Left half of the rear gearbox of a toy car with one motor per rear wheel. Datum: x from the car's middle, (y, z) rearward from the rear axle and up from the ground, mm.

- Other half: meets this one at x 0.
- Left motor, size 130 (20.1 × 15.1 × 25, front boss Ø6.1): axis (18.5, 15.55), front face at x 16, shaft outward.
- Right motor: axis (18.5, 35.65), faces the other way; its end cap reaches x 9, with terminals and leads beyond.
- Gear shafts Ø2 × 14, from x 13.9, at (18.5, 25.6) and (8.06, 24.06); their gears start at x 17.9 and 20.8.
- Half axle Ø2 at (0, 16.5), from x 14.5; it turns. Its gear starts at x 17.9.
- Cover: closes the gears at x 27.3, with 2.2 mm screws at (6.2, 42.2) and (7.6, 8.7).
- Room: z 3.8 to 47.2, the board's underside; its solder pins reach down to z 45.8.
- Load: 3.6 N at the axle gear's teeth when stalled.
- 200,000 a year, greased.

Both motors overlap the middle of the car, so each half has to hold the front of one and the tail of the other. I mould it in PA6, which is tough and runs well on greased steel.

A 1.3 mm wall at x 16 to 17.3 divides motors from gears. On its inner side stand two cradles, 20.6 × 15.6 mm at the mouth. Their 0.6° of draft closes them to about 20.3 mm at the wall, so the motor centres itself. The left motor's boss sits in a hole in this wall. Two stops at x 9.1 back the right motor's end cap, and a slot lets its leads out.

The gear shafts are pressed into 1.97 mm holes, in bosses that also set each gear's position along x with 0.2 mm of play. The axle turns in a 2.2 mm hole. On the axle's line a 2 mm peg enters the other half and aligns the two.

The part in FreeCAD (millimetres):

```python
"""Left drive case."""

import math
import FreeCAD as App
import Part
from FreeCAD import Vector

CASE_WALL = 1.3  # of gearboxes
DRAFT = 1
RIB_DRAFT = 0.6
PIN = 2  # wire of all round pins and shafts
PIN_POINT = 0.25
HALF_AXLE = 26
RUN = 2.2
GRIP = 1.97
PILOT = 1.8
PILOT_DEPTH = 6
BOSS = 4.4
TYRE_D = 33
REAR_AXLE = (0, TYRE_D / 2)
MODULE = 0.5
CENTRE_PLAY = 0.05
MOTOR_L = 25
MOTOR_BOSS = 6.1
AXIAL_PLAY = 0.2
PINION_Z, CLUSTER_Z, AXLE_Z = 10, (30, 12), 32  # 20 : 1 to each rear wheel
FIRST_SHAFT = (18.5, 25.6)
DRIVE_SHAFT_X = 13.9
MOTOR_FACE, BLOCK_X, COVER_X = 16, 17.3, 27.3
FIRST_X = 17.9
SECOND_X = 20.8
DRIVE_CASE = [(-10.4, 6.1, 8), (30.2, 6.1, 6), (30.2, 45.2, 6), (3, 45.2, 3), (-10.4, 24, 9)]
CRADLE, CRADLE_R, CRADLE_WALL, WIRE_SLOT = (20.6, 15.6), 4.6, 1.1, 7
DRIVE_SCREWS = ((6.2, 42.2), (7.6, 8.7))
AXLE_END = 40.5


def oblong(u0, u1, v0, v1, r=0):
    return [(u0, v0, r), (u1, v0, r), (u1, v1, r), (u0, v1, r)]


def about(at, long, wide, r=0):
    return oblong(at[0] - long / 2, at[0] + long / 2, at[1] - wide / 2, at[1] + wide / 2, r)


def polar(start, length, angle):
    return start[0] + length * math.cos(math.radians(angle)), start[1] + length * math.sin(math.radians(angle))


def bearing(start, end):
    return math.degrees(math.atan2(end[1] - start[1], end[0] - start[0]))


def inset(corners, by):
    """Corners (u, v, radius) moved inward, so that each side moves by `by`."""
    spots = [complex(*corner[:2]) for corner in corners]
    hand = math.copysign(1, sum((a.conjugate() * b).imag for a, b in zip(spots, spots[1:] + spots[:1])))
    moved = []
    for k, (spot, corner) in enumerate(zip(spots, corners)):
        before, after = (step / abs(step) for step in (spot - spots[k - 1], spots[(k + 1) % len(spots)] - spot))
        turn = after / before
        spot += 1j * hand * by * (before + after) / (1 + turn.real)
        radius = max(corner[2] - by * hand * math.copysign(1, turn.imag), 0.2) if corner[2:] and corner[2] else 0
        moved.append((spot.real, spot.imag, radius))
    return moved


def outline(x, corners, by=0):
    """A closed wire through corners (u, v) or (u, v, radius), on the plane across the toy at x."""
    corners = inset(corners, by)
    spots = [complex(u, v) for u, v, _ in corners]
    turns = []
    for k, (spot, (_, _, radius)) in enumerate(zip(spots, corners)):
        back, ahead = spots[k - 1] - spot, spots[(k + 1) % len(spots)] - spot
        ratio = ahead / back
        half = abs(math.atan2(ratio.imag, ratio.real)) / 2
        reach = min(radius / math.tan(half), 0.48 * abs(back), 0.48 * abs(ahead))
        back, ahead = back / abs(back), ahead / abs(ahead)
        turns.append(
            [spot + back * reach, spot + (back + ahead) * reach / (2 + 2 * math.sin(half)), spot + ahead * reach]
            if reach > 0.001
            else [spot]
        )
    turns = [[Vector(x, spot.real, spot.imag) for spot in turn] for turn in turns]
    edges = []
    for turn, following in zip(turns, turns[1:] + turns[:1]):
        if len(turn) > 1:
            edges.append(Part.Arc(*turn).toShape())
        edges.append(Part.LineSegment(turn[-1], following[0]).toShape())
    return Part.Wire(edges)


def lean(height, draft=DRAFT):
    return abs(height) * math.tan(math.radians(draft))


def prism(x, corners, height, draft, by=0):
    """An outline drawn out from its plane; draft narrows it on the way."""
    return Part.makeLoft(
        [outline(x, corners, by), outline(x + height, corners, by + lean(height, draft))], True, True
    )


def post(x, at, d, height, draft=0):
    """A round boss or hole that starts with diameter d on a plane."""
    base, way = Vector(x, at[0], at[1]), Vector(math.copysign(1, height), 0, 0)
    if draft:
        return Part.makeCone(d / 2, d / 2 - lean(height, draft), abs(height), base, way)
    return Part.makeCylinder(d / 2, abs(height), base, way)


def peg(x, at, height, d=PIN):
    """A round peg with a lead-in at its tip."""
    shank = post(x, at, d, height)
    tip = [e for e in shank.Edges if abs(e.CenterOfMass.x - x - height) < 0.01]
    return shank.makeChamfer(PIN_POINT + 0.05, tip)


def pilot(x, at, way=1):
    """The hole for a tapping screw, from a plane inward."""
    return post(x, at, PILOT, way * PILOT_DEPTH, RIB_DRAFT)


def rod(at, d, x0, x1, draft=0):
    """A round along x through (y, z)."""
    return post(x0, at, d, x1 - x0, draft)


def meeting(a, reach_a, b, reach_b, near):
    """The point at two given distances from a and b that lies nearer to `near`."""
    apart = math.dist(a, b)
    angle = math.degrees(math.acos((reach_a**2 + apart**2 - reach_b**2) / (2 * reach_a * apart)))
    return min((polar(a, reach_a, bearing(a, b) + hand * angle) for hand in (1, -1)), key=lambda spot: math.dist(spot, near))


def centres(teeth_a, teeth_b):
    return MODULE * (teeth_a + teeth_b) / 2 + CENTRE_PLAY


SECOND_SHAFT = meeting(FIRST_SHAFT, centres(CLUSTER_Z[1], CLUSTER_Z[0]), REAR_AXLE, centres(CLUSTER_Z[1], AXLE_Z), (0, 40))
DRIVE_MOTORS = {way: polar(FIRST_SHAFT, centres(PINION_Z, CLUSTER_Z[0]), -90 * way) for way in (1, -1)}  # the lower one drives the left wheel
way = 1

own, other = DRIVE_MOTORS[way], DRIVE_MOTORS[-way]
case = prism(MOTOR_FACE, DRIVE_CASE, COVER_X - MOTOR_FACE, RIB_DRAFT)
case = case.cut(prism(COVER_X, DRIVE_CASE, BLOCK_X - COVER_X, RIB_DRAFT, CASE_WALL))
for at in (own, other):
    case = case.fuse(prism(0, about(at, *CRADLE, CRADLE_R), MOTOR_FACE, -RIB_DRAFT, -CRADLE_WALL)).removeSplitter()
    case = case.cut(prism(0, about(at, *CRADLE, CRADLE_R), MOTOR_FACE, RIB_DRAFT))
case = case.cut(prism(0, about((other[0] - CRADLE[0] / 2, other[1]), 6, WIRE_SLOT), MOTOR_FACE, RIB_DRAFT))
case = case.removeSplitter()

# stops for the end cap, and bosses for axle, shafts and screws
cap = MOTOR_L - MOTOR_FACE + 0.1
case = case.fuse([
    prism(cap, about((other[0], other[1] + hand * 6.4), CASE_WALL, 3.2), MOTOR_FACE - cap, -RIB_DRAFT)
    for hand in (1, -1)
]).removeSplitter()
case = case.fuse(rod(REAR_AXLE, BOSS - 0.4, 0, MOTOR_FACE, -RIB_DRAFT)).removeSplitter()
case = case.fuse([
    rod(at, BOSS, BLOCK_X, x - AXIAL_PLAY) for at, x in ((FIRST_SHAFT, FIRST_X), (REAR_AXLE, FIRST_X))
]).removeSplitter()
case = case.fuse([
    rod(at, BOSS, x, BLOCK_X, -RIB_DRAFT)
    for at, x in ((SECOND_SHAFT, SECOND_X - AXIAL_PLAY), *((at, COVER_X) for at in DRIVE_SCREWS))
]).removeSplitter()
case = case.cut([pilot(COVER_X, at, -1) for at in DRIVE_SCREWS])
case = case.fuse([
    rod(at, BOSS, MOTOR_FACE, DRIVE_SHAFT_X - 1, DRAFT) for at in (FIRST_SHAFT, SECOND_SHAFT)
]).removeSplitter()
case = case.cut([rod(at, GRIP, DRIVE_SHAFT_X, COVER_X) for at in (FIRST_SHAFT, SECOND_SHAFT)])
case = case.cut([
    rod(own, MOTOR_BOSS + 0.1, MOTOR_FACE, BLOCK_X),
    rod(REAR_AXLE, RUN, AXLE_END - HALF_AXLE - 0.3, COVER_X),
])
# a peg on the axle's line joins the two halves
case = case.fuse(peg(0, REAR_AXLE, -2.6)).removeSplitter()

result = case
Part.show(result)
```
